On a mini centrifuge whose rotors are changed by hand, one part on the motor's shaft must centre, drive and hold the rotor at 5,000 rpm. Heights run from the mouth of the rotor's socket: the 2.3 mm shaft ends 0.5 mm above it and the motor's boss 9.5 mm below; the socket's cone, nominally 8.0 mm wide at the mouth, narrows by 15 degrees a side over 6 mm, with flats 6.2 mm apart; two sprung 0.7 mm wires lie across the rotor 6.35 mm up, 4 mm between centres, under a ceiling at 11.5 mm; and a rubber lip round the shaft, 10 mm inside and 12 mm outside, ends 2.8 mm below and must be kept from drips. It sees at most 30 N of pull, 38 N mm of torque, 1.3 N of imbalance, spills and 70% ethanol; 20,000 a year.

Centring, torque and grip each get their own surface, all on one turned piece. Brass turns easily, and 5 µm of nickel protects it from spills and ethanol.

- **Centring:** a cone of 15 degrees a side matches the socket. The flange's top lies 0.4 mm below the socket's mouth, so the rotor seats on the cone alone.
- **Torque:** two flats 6.05 mm apart leave 0.15 mm of play.
- **Grip:** above the cone a 2.9 mm neck widens at 28 degrees to a 3.9 mm head. The wires press under this flank and draw the rotor down. The tip tapers to 2 mm to spread them. A 30 N pull puts 30 / 6.6 = 4.5 MPa in the neck.

The bore is 2.28 mm, a press fit on the shaft. Its first 3.5 mm are opened to 2.4 mm to guide the shaft. The 14 mm flange overhangs the rubber lip by 1 mm and slings drips clear.

The model, in FreeCAD:

```python
"""Hub."""

import math
import FreeCAD as App
import Part
from FreeCAD import Vector

SIDES = (-1, 1)


def cos(angle):
    return math.cos(math.radians(angle))


def tan(angle):
    return math.tan(math.radians(angle))


MOTOR_Z = 62.5
SHAFT_L = 12
HUB_Z, HUB_D, HUB_TOP, HUB_UNDER, STEM_D, STEM_L = 74, 14, -0.4, -1.4, 6, 7.5
HUB_BORE, HUB_DRILL, HUB_MOUTH, HUB_MOUTH_L = 2.28, 2, 2.4, 3.5  # the mouth leads the 385 motor's shaft into a short press fit
HUB_BORE_L = MOTOR_Z + SHAFT_L - HUB_Z + STEM_L  # the shaft's tip lands at its end
CONE_D = 8
CONE_ANGLE = 15
CONE_H = 5.4
SOCKET_FLATS = 6.2
FLAT_PLAY = 0.15
NECK_D, HEAD_D, FLANK_ANGLE, TIP_Z, TIP_D, TIP_L = 2.9, 3.9, 28, 10.2, 2, 2.6  # the clip presses on the flank under the head and draws the rotor on to the cone
FLOOR_Z = 7
CAP_SINK = 1
CLIP_WIRE = 0.7
CLIP_R = 2
CLIP_Z = FLOOR_Z - CAP_SINK + CLIP_WIRE / 2
NECK_Z, HEAD_Z = (CLIP_Z + (d / 2 - CLIP_R + CLIP_WIRE / 2 / cos(FLANK_ANGLE)) / tan(FLANK_ANGLE) for d in (NECK_D, HEAD_D))


def turned(*profile):
    """A solid of revolution about z from (radius, z) corners."""
    points = [Vector(r, 0, z) for r, z in profile]
    section = Part.Face(Part.makePolygon(points + points[:1]))
    return section.revolve(Vector(0, 0, 0), Vector(0, 0, 1), 360)


def cone_r(z):
    return CONE_D / 2 - z * tan(CONE_ANGLE)


mouth, bottom = HUB_MOUTH_L - STEM_L, HUB_BORE_L - STEM_L
hub = turned((0, -STEM_L), (STEM_D / 2 - 0.3, -STEM_L), (STEM_D / 2, 0.3 - STEM_L), (STEM_D / 2, HUB_UNDER), (HUB_D / 2, HUB_UNDER), (HUB_D / 2, HUB_TOP - 0.3),
             (HUB_D / 2 - 0.3, HUB_TOP), (cone_r(HUB_TOP), HUB_TOP), (cone_r(CONE_H), CONE_H), (NECK_D / 2, CONE_H), (NECK_D / 2, NECK_Z), (HEAD_D / 2, HEAD_Z),
             (HEAD_D / 2, TIP_Z - TIP_L), (TIP_D / 2, TIP_Z), (0, TIP_Z))
neck_root = [e for e in hub.Edges if isinstance(e.Curve, Part.Circle)
             and abs(e.Curve.Radius - NECK_D / 2) < 1e-4 and abs(e.Curve.Center.z - CONE_H) < 1e-4]
hub = hub.makeFillet(0.2, neck_root)
bore = turned((0, -STEM_L), (HUB_MOUTH / 2 + 0.3, -STEM_L), (HUB_MOUTH / 2, 0.3 - STEM_L), (HUB_MOUTH / 2, mouth), (HUB_BORE / 2, mouth + 0.03), (HUB_BORE / 2, bottom),
              (HUB_DRILL / 2, bottom), (HUB_DRILL / 2, bottom + 0.6), (0, bottom + 0.6 + HUB_DRILL / 2 / tan(59)))
hub = hub.cut(bore)
for side in SIDES:  # driving flats
    y = side * (SOCKET_FLATS - FLAT_PLAY + CONE_D) / 2
    hub = hub.cut(Part.makeBox(CONE_D, CONE_D, CONE_H, Vector(-CONE_D / 2, y - CONE_D / 2, HUB_TOP)))

result = hub.removeSplitter()
Part.show(result)
```
